- Carries the cloth that guards a guitar speaker, and pulls off by hand from the front.
- Datum: middle of the cabinet's front opening, 488 x 398, corners R15. The baffle lies 20 behind the front rim.
- Driver: 309 across, centred 10 below the datum, standing 8 in front of the baffle.
- Cloth: 0.5 thick, stretched over the front and folded 15 onto the back.
- Piping round the edge: a 4 mm bead in front of the cloth, on a tail 1 thick along the frame's sides.
- Pads 3 thick and 12 wide, on the back, join it to the baffle.
- Pull ribbon: 20 wide and 0.4 thick, stapled to the back at the middle of the lower edge, led under the piping and up in front of the bead.
- Nothing may stand out beyond the rim, and the cloth must clear the driver by 5.
- Load: the cloth's pull all round; knocks from boots.
- Annual need: 5,000.

In depth there are 20 mm, less 3 for pads and 4.9 for cloth, bead and ribbon, which leaves 12.1. Plywood of 12 mm fits, and holds the cloth 7 mm in front of the driver.

The outside is 483 x 393 with corners of 12.5. Cloth, tail and 1 mm of play fill the 2.5 mm round it. Below, the ribbon takes 0.4 mm of that play.

A border of 28 mm has room for the 15 mm fold and a 12 mm pad side by side. It leaves a window of 427 x 337, whose lower edge passes 4 mm below the driver. The window's corners have a 50 mm radius, which stiffens the frame where the cloth pulls from two sides.

It is routed in one piece, so there are no corner joints to open. The outer edges are rounded by 2 mm to spare the cloth, and black paint keeps the wood from showing through it.

The part in CadQuery (millimetres):

```python
"""Grille frame. About its middle, the front toward +z."""

import cadquery as cq

WIDTH, HEIGHT, WALL = 520, 430, 15
VINYL = 0.5
COVE_R = 15
EASE_R = 2
BOX_W = WIDTH - 2 * VINYL
BOX_H = HEIGHT - 2 * VINYL
INNER_W, INNER_H = BOX_W - 2 * WALL, BOX_H - 2 * WALL
OPENING_W, OPENING_H = INNER_W - 2 * VINYL, INNER_H - 2 * VINYL
CLOTH = 0.5
PIPING_TAIL = 1
GRILLE_GAP = 1
FRAME_INSET = GRILLE_GAP + PIPING_TAIL + CLOTH
FRAME_W, FRAME_H, FRAME_R = OPENING_W - 2 * FRAME_INSET, OPENING_H - 2 * FRAME_INSET, COVE_R - FRAME_INSET
FRAME_T, FRAME_BORDER, FRAME_WINDOW_R = 12, 28, 50


def rounded_box(width, height, depth, corner_r, edge_r):
    """A box about its middle, with round corners seen along z and round edges at both ends."""
    return (
        cq.Workplane("XY")
        .box(width, height, depth)
        .edges("|Z")
        .fillet(corner_r)
        .faces("|Z")
        .edges()
        .fillet(edge_r)
    )


window = (
    cq.Workplane("XY")
    .box(FRAME_W - 2 * FRAME_BORDER, FRAME_H - 2 * FRAME_BORDER, 2 * FRAME_T)
    .edges("|Z")
    .fillet(FRAME_WINDOW_R)
)

result = rounded_box(FRAME_W, FRAME_H, FRAME_T, FRAME_R, EASE_R).cut(window)
```
